The first gear of a wheel drive, on the end of a motor shaft: 2.4 N m at peak, 4,500 rpm, both directions, in grease.

Datum: the shaft's end face. The shaft is 12 mm thick with a reamed 7 mm H7 hole, 19.5 mm deep, and that hole is all there is to hold the gear. A ball bearing's inner ring sits on the shaft from 3.3 to 11.3 mm behind the end face, and its fit must not change.

The mating gear has 30 teeth of module 0.7, 20 degrees, with a profile shift of −0.3. Its axis is 15.4 mm away, and its teeth start 0.6 mm in front of the datum. The housing leaves 8.2 mm in front of the datum. A lip seal for a 12 mm shaft is slipped over the teeth afterwards. We need 600 a year.

The centre distance settles the teeth: 2 × 15.4 / 0.7 = 44, less 30, leaves 14. So few would be undercut, and a shift of +0.3 cures that and matches the mating gear's −0.3. The tips then measure 11.6 mm, less than the shaft. The seal's free lip is also tighter than 12 mm, though, and the tooth edges could nick it, so the seal goes on over a greased sleeve of 0.1 mm plastic film round the teeth, which is then pulled off.

The teeth carry 2.4 / 0.0049 = 490 N on a 7 mm face, so the steel is 16MnCr5, turned, hobbed and carburised.

The shank is pressed in, 7.03 mm in an H7 hole. It grips on two ground lands, one before the bearing and one behind it. Between them it is waisted to 6.6 mm, since a full shank would swell the shaft just where the bearing sits. The grip is estimated at 6 N m or more, still to be tested. An 8.2 mm neck, 0.6 mm long, stops against the shaft's end; it lies below the tooth roots, so the hob runs clear.

The part in FreeCAD (millimetres):

```python
"""Pinion."""

import math
import FreeCAD as App
import Part
from FreeCAD import Vector


def polar(radius, angle):
    return Vector(radius * math.cos(math.radians(angle)), radius * math.sin(math.radians(angle)), 0)


LEAD_IN = 0.3
SHANK_GRIP = 0.03
FRONT_BEARING = (12, 28, 8)  # 6001
THRUST_T = 0.5
THRUST_PLAY = 0.1
MODULE, PRESSURE_ANGLE, SHIFT, BACKLASH = 0.7, 20, 0.3, 0.04
PINION_TEETH = 14
SPUR_W = 7
CASE_U = 24.5
CASE_T = 8
GASKET_T = 0.3
COVER_U = CASE_U + CASE_T + GASKET_T
CASE_ROOM_DEPTH = 3.2
ROOM_U = COVER_U - GASKET_T - CASE_ROOM_DEPTH
SPUR_U = ROOM_U + THRUST_T + THRUST_PLAY
FRONT_SEAT_Z = 1.5
SHAFT_NOSE = 4.8
PINION_SHANK_D, PINION_SHANK_L, PINION_WAIST_D, PINION_NECK_D = 7, 19, 6.6, 8.2


def chamfered(profile):
    """The corners of a half section (r, z), where a third number is the chamfer at that corner."""
    points = []
    for before, corner, after in zip(profile[-1:] + profile[:-1], profile, profile[1:] + profile[:1]):
        if len(corner) == 2:
            points.append(corner)
            continue
        for other in (before, after):
            share = corner[2] / math.dist(corner[:2], other[:2])
            points.append(tuple(a + (b - a) * share for a, b in zip(corner[:2], other[:2])))
    return points


def half_section(profile):
    points = [Vector(r, 0, z) for r, z in chamfered(profile)]
    return Part.Face(Part.makePolygon(points + points[:1]))


def tip_radius(teeth, shift, module=MODULE):
    return module * (teeth / 2 + 1 + shift)


def involute_flank(module, teeth, shift, thinning, root, tip):
    """(radius, half the tooth's angle) from root to tip."""
    alpha = math.radians(PRESSURE_ANGLE)
    base = module * teeth / 2 * math.cos(alpha)
    involute = lambda a: math.tan(a) - a
    half = (math.pi / 2 + 2 * shift * math.tan(alpha) - thinning / module) / teeth + involute(alpha)
    start = max(root, base)
    radii = [start + (tip - start) * share for share in (0, 0.12, 0.35, 0.65, 1)]
    return [(r, math.degrees(half - involute(math.acos(base / r)))) for r in radii]


def spline(points):
    curve = Part.BSplineCurve()
    curve.interpolate(points)
    return curve.toShape()


def gear_outline(teeth, shift, module=MODULE, thinning=BACKLASH):
    """An involute spur gear with a tooth on the x axis."""
    tip = tip_radius(teeth, shift, module)
    root = module * (teeth / 2 - 1.25 + shift)
    flank = involute_flank(module, teeth, shift, thinning, root, tip)
    foot, edges = flank[0][1], []
    for k in range(teeth):
        mid, step = 360 * k / teeth, 360 / teeth
        rising = [polar(r, mid - a) for r, a in flank]
        falling = [polar(r, mid + a) for r, a in reversed(flank)]
        if flank[0][0] > root:
            edges.append(Part.LineSegment(polar(root, mid - foot), rising[0]).toShape())
        edges += [spline(rising), Part.Arc(rising[-1], polar(tip, mid), falling[0]).toShape(), spline(falling)]
        if flank[0][0] > root:
            edges.append(Part.LineSegment(falling[-1], polar(root, mid + foot)).toShape())
        edges.append(Part.Arc(polar(root, mid + foot), polar(root, mid + step / 2), polar(root, mid + step - foot)).toShape())
    return Part.Face(Part.Wire(edges))


FRONT_BEARING_Z = FRONT_SEAT_Z - FRONT_BEARING[2]
PINION_Z = SPUR_U - CASE_U - SHAFT_NOSE  # from the shoulder to the teeth
PINION_SHANK_R = (PINION_SHANK_D + SHANK_GRIP) / 2
WAIST_FROM, WAIST_TO, WAIST_TAPER = FRONT_BEARING_Z - SHAFT_NOSE, FRONT_SEAT_Z - SHAFT_NOSE, 1
PINION_PROFILE = [
    (0, -PINION_SHANK_L), (PINION_SHANK_R, -PINION_SHANK_L, 0.5), (PINION_SHANK_R, WAIST_FROM), (PINION_WAIST_D / 2, WAIST_FROM + WAIST_TAPER),
    (PINION_WAIST_D / 2, WAIST_TO - WAIST_TAPER), (PINION_SHANK_R, WAIST_TO), (PINION_SHANK_R, 0), (PINION_NECK_D / 2, 0),
    (PINION_NECK_D / 2, PINION_Z), (0, PINION_Z)]

shaft = half_section(PINION_PROFILE).revolve(Vector(0, 0, 0), Vector(0, 0, 1), 360)

gear = gear_outline(PINION_TEETH, SHIFT).translated(Vector(0, 0, PINION_Z)).extrude(Vector(0, 0, SPUR_W))

# A 45 degree cone chamfers the tips at the free end; its seam lies in a tooth gap
end_radius = tip_radius(PINION_TEETH, SHIFT) - LEAD_IN
lead_in = Part.makeCone(end_radius + SPUR_W, end_radius, SPUR_W, Vector(0, 0, PINION_Z))
lead_in = lead_in.rotated(Vector(0, 0, 0), Vector(0, 0, 1), 180 / PINION_TEETH)

result = shaft.fuse(gear.common(lead_in))
Part.show(result)
```
